Four of these carry a 9.5 kg bench instrument and keep it from sliding when its lid is pressed shut with up to 60 N, so one may see 80 N. Each goes under a round plastic leg with a flat end 39 mm across. On the leg's axis is a pilot hole of 3.2 mm, 12 mm deep, for a 4.2 mm tapping screw with a head 8 mm wide and 3.5 mm high. A moulding mark, up to 5 mm across and less than 1 mm proud, lies 11 mm from that axis in no fixed direction. The bench may be wet with water or 70% ethanol, and must not be scratched. 6,000 are needed a year.

Grip, wet benches and a soft contact call for rubber; EPDM stands water and ethanol. The foot is a plain body of revolution, pressed in a mould that parts at its widest edge, 40 mm across.

Height follows from the screw. It clamps 5 mm of rubber, its head takes 3.5 mm, and 2.5 mm remains below, so steel never touches the bench: 11 mm in all. With 5 mm in the foot, a 16 mm screw reaches 11 mm into the 12 mm hole.

The moulding mark would tilt a flat foot. A groove 1 mm deep and 6 mm wide at its floor runs right round at 11 mm radius, so the foot fits at any angle.

The ring that stands on the bench has about 660 mm², so 80 N presses it with only 0.12 MPa. Its outer edge is rounded to 2.5 mm.

The part in OpenSCAD (millimetres):

```openscad
// Foot.

$fn = 96;

LEG_D = 40;
FOOT_H = 11;
SPRUE_R = 11;  // the base is gated so far from a leg's axis

TAPER = 2.5;
RIM_H = FOOT_H - 0.6;
FILLET_R = 2.5;
FILLET_STEPS = 24;

// clears what is left of the base's sprue
groove = [for (p = [[4, 0], [3, 1], [-3, 1], [-4, 0]]) [SPRUE_R + p[0], FOOT_H - p[1]]];

// rounds the outer bottom corner, between the underside and the leaning wall
lean = atan2(TAPER, RIM_H);
fillet_x = LEG_D / 2 - TAPER - FILLET_R / tan(45 + lean / 2);
rounding = [
    for (i = [0 : FILLET_STEPS])
        let (a = -90 + (90 - lean) * i / FILLET_STEPS)
        [fillet_x + FILLET_R * cos(a), FILLET_R + FILLET_R * sin(a)]
];

module section() {
    polygon(concat(
        [[2.1, FOOT_H], [2.1, 6], [5, 6], [5.5, 0]],
        rounding,
        [[LEG_D / 2, RIM_H], [LEG_D / 2 - 2, RIM_H], [LEG_D / 2 - 2, FOOT_H]],
        groove
    ));
}

module foot() {
    rotate_extrude() section();
}

foot();
```
